Two of these hold a 25 kg drone off the ground, 300 a year. Work in the plane of the part, with the datum at the middle of its top, on its axis. Two clamps with 20 mm round seats, each 24 mm long, hold it at 55.6 mm either side of the middle. It reaches down on both sides to skids 359 mm out and 275 mm below. At each end a foot is bonded on, made to suit your part; the foot's shoulder lies 16 mm above the skid's axis and square to a vertical end. The hull's belly is 16 mm above the top axis. The aircraft lands at up to 1.5 m/s at full mass, on grass and gravel, and the legs must not stay bent.

The legs should spring, so I use one continuous 7075-T6 tube, 20 x 2 mm, bent to shape. Standing still, one end carries 61 N at 292 mm from the clamp, which is 18 N m and 39 MPa. With a yield near 500 MPa, most of the strength is left for landing. At 1.5 m/s two arches share 28 J. I estimate no set up to 1.7 m/s, to be drop-tested.

The highest moment is at the clamps, so the tube has no hole there or anywhere else.

The top is straight for 160 mm, which holds both clamps. Each side then turns 22 degrees at a radius of 420 mm and 68 degrees at 195 mm, and ends in a vertical straight of 48 mm for the foot. In the tighter bend the outer skin stretches by 10 / 195 = 5%. The hard temper is only sure to stretch about 8% before it breaks, which is too close for cold bending, so the tube must be bent freshly quenched, while it is still soft, and then aged to T6.

CAD program (CadQuery, mm):

```python
"""Leg arch."""

import math
import cadquery as cq

ARM_COUNT = 6
BELLY_Z = 298
CLAMP_R = 144
FOOT_SCREW_Y = 19
LEG_D, LEG_WALL, LEG_FLAT, LEG_BENDS, LEG_Y, LEG_END = 20, 2, 80, [(420, 22), (195, 68)], 180, 16
SHOE = (24, 38, 16)
SKID_EYE_D = 21


def polar(r, angle):
    return r * math.cos(math.radians(angle)), r * math.sin(math.radians(angle))


SPOKE = 360 / ARM_COUNT
LEG_TOP_Y = polar(CLAMP_R, SPOKE)[1] + polar(FOOT_SCREW_Y, SPOKE)[0]  # the top's distance from the aircraft's middle
SKID_Z, LEG_TOP_Z = SKID_EYE_D / 2, BELLY_Z - SHOE[2]
LEG_H = math.hypot(LEG_Y - LEG_TOP_Y, LEG_TOP_Z - SKID_Z)
KNEE = polar(LEG_BENDS[0][0] - LEG_BENDS[1][0], LEG_BENDS[0][1])
SKID_X = LEG_FLAT + KNEE[1] + LEG_BENDS[1][0]
LEG_SHIN = LEG_H - LEG_END - (LEG_BENDS[0][0] - KNEE[0])

bend = polar(*LEG_BENDS[0])
bend_x, bend_z = LEG_FLAT + bend[1], bend[0] - LEG_BENDS[0][0]
foot_z = LEG_END - LEG_H

path = (
    cq.Workplane("XZ")
    .moveTo(-SKID_X, foot_z)
    .lineTo(-SKID_X, foot_z + LEG_SHIN)
    .tangentArcPoint((-bend_x, bend_z), relative=False)
    .tangentArcPoint((-LEG_FLAT, 0), relative=False)
    .lineTo(LEG_FLAT, 0)
    .tangentArcPoint((bend_x, bend_z), relative=False)
    .tangentArcPoint((SKID_X, foot_z + LEG_SHIN), relative=False)
    .lineTo(SKID_X, foot_z)
    .wire()
)

arch = (
    cq.Workplane("XY", origin=(-SKID_X, 0, foot_z))
    .circle(LEG_D / 2)
    .circle(LEG_D / 2 - LEG_WALL)
    .sweep(path)
)

result = arch
```
